This is one half of the cover round a robot arm's elbow drive, the half on +x. Y is the elbow axis, z points to the forearm, and the origin is where they cross.

Inside is a drive of 56 mm diameter about y; its housing's round body lies between y −4 and 17. From it a tang, 26 mm along x and 25 mm along y, runs out along z through the cover. A 5 mm dowel at z 38 sticks out of the tang to x 15.

The cover turns with the housing, through 150°, between two fixed cheeks of 62 mm diameter whose faces are at y ±26.5. The forearm's 45 mm neck starts at z 43.5 and rolls against it. The outside should run on from both.

The mating half, on −x, brings two 2.2 × 9.5 tapping screws at y ±16.3, z 38, with their heads seated at x −3. Hand knocks only; 30 a year.

The cover has to hide a 56 mm drive within a 62 mm outline, so there are 3 mm a side for wall and play. A 2 mm wall leaves 1 mm. It is printed in PA12 and painted, since a mould makes no sense for 30.

The drum is 50 mm long, which leaves 1.5 mm to each cheek. The 45 mm neck ends at z 42, 1.5 mm short of the forearm.

An 8 mm thick bulkhead closes the neck round the tang, and the two halves clamp on the tang when they are screwed together. A plain window of the tang's 26 mm width doesn't surely do so: the halves meet just as they touch the tang, and a window printed 0.2 mm too deep leaves the cover loose. So the window's face lies 0.2 mm clear of the tang, at x 13.2, and carries two pointed ribs at y ±8 for the screws to crush. They are 0.5 mm high, since lower ones hardly print, and reach 0.3 mm into the tang's room. They are only 4 mm long: crushed by 0.3 mm, they bear on 2 × 0.6 × 4 = 4.8 mm², which at about 50 MPa takes 240 N, or 120 N a screw. The mating half's designer is asked for the same window and ribs at x −13.2. Along y the window has 0.2 mm a side. A 5.4 mm pocket clears the dowel's end.

The screws bite into two 1.8 mm holes, 8 mm deep, in the bulkhead, so no head shows on this half. A rib 3 mm wide, bored 56.2 mm, bears on the round housing and keeps the thin drum from being pushed in.

The part in CadQuery (millimetres):

```python
"""Outer elbow cover."""

import math
import cadquery as cq

COVER = 2  # wall
ELBOW_R = 31
NECK_D = 45
NECK_SEAM = 42
ELBOW_DRUM = 50
PLATE_IN = 37
PILOT_DEEP = 1
FOREARM_ROLL = 76
STEM_L = 45
STEM_BORE = 9
STEM_LOCK = 7
STEM_PIN = (5, 10)
TANG_W = 26
TANG_T = 25
BULKHEAD, BULKHEAD_SCREW = 6, 16.3  # the drum covers' clamp round the tang
CRUSH, CRUSH_Y, CRUSH_L = 0.3, 8, 4  # the window's pointed ribs, which the screws crush on the tang: squeeze, place, length
HOUSING_D, HOUSING_FRONT = 56, 21
HOUSING_FACE = PLATE_IN + PILOT_DEEP  # the output face of elbow and wrist, from the arm's middle
PIN_END = STEM_BORE / 2 + 0.5 + STEM_PIN[1]  # the dowel's outer end, from the tang's middle

radius = ELBOW_R
drum = ELBOW_DRUM
neck = NECK_D
seam = NECK_SEAM
roll = FOREARM_ROLL
screw_z = seam - BULKHEAD / 2 - 1

cover = (
    cq.Workplane("XZ")
    .circle(radius)
    .extrude(drum / 2, both=True)
    .union(cq.Workplane("XY").circle(neck / 2).extrude(seam))
    .cut(cq.Workplane("XZ").circle(radius - COVER).extrude(drum / 2, both=True))
    .cut(cq.Workplane("XY").circle(neck / 2 - COVER).extrude(seam - BULKHEAD - 2))
    .cut(cq.Workplane("XY").rect(TANG_W + 0.4, TANG_T + 0.4).extrude(seam))
)

# The crush ribs are 1 mm square bars, sunk edge-on into the window's faces at the screws' height
crush_ribs = (
    cq.Workplane("XY")
    .workplane(offset=screw_z - CRUSH_L / 2)
    .rarray(TANG_W - 2 * CRUSH + math.sqrt(2), 2 * CRUSH_Y, 2, 2)
    .polygon(4, math.sqrt(2))
    .extrude(CRUSH_L)
)
cover = cover.union(crush_ribs)

pin = (
    cq.Workplane("YZ")
    .center(0, roll - STEM_L + STEM_LOCK)
    .circle(STEM_PIN[0] / 2 + 0.2)
    .extrude(PIN_END + 0.3, both=True)
)
cover = cover.cut(pin)

# A rib that bears on the back of the housing
rib_in, rib_out = HOUSING_D / 2 + 0.1, radius - COVER / 2
rib_y = HOUSING_FACE - HOUSING_FRONT - 8
rib = (
    cq.Workplane("XY")
    .polyline([(rib_in, rib_y - 3), (rib_out, rib_y - 3), (rib_out, rib_y), (rib_in, rib_y)])
    .close()
    .revolve(250, (0, 0, 0), (0, 1, 0))
    .rotate((0, 0, 0), (0, 1, 0), -35)
)
cover = cover.union(rib)

outer_half = cq.Workplane("YZ").rect(4 * drum, 4 * seam).extrude(2 * radius)
screws = (
    cq.Workplane("YZ")
    .pushPoints([(s * BULKHEAD_SCREW, screw_z) for s in (-1, 1)])
    .circle(1.8 / 2)
    .extrude(8)
)
cover = cover.intersect(outer_half).cut(screws)

result = cover
```
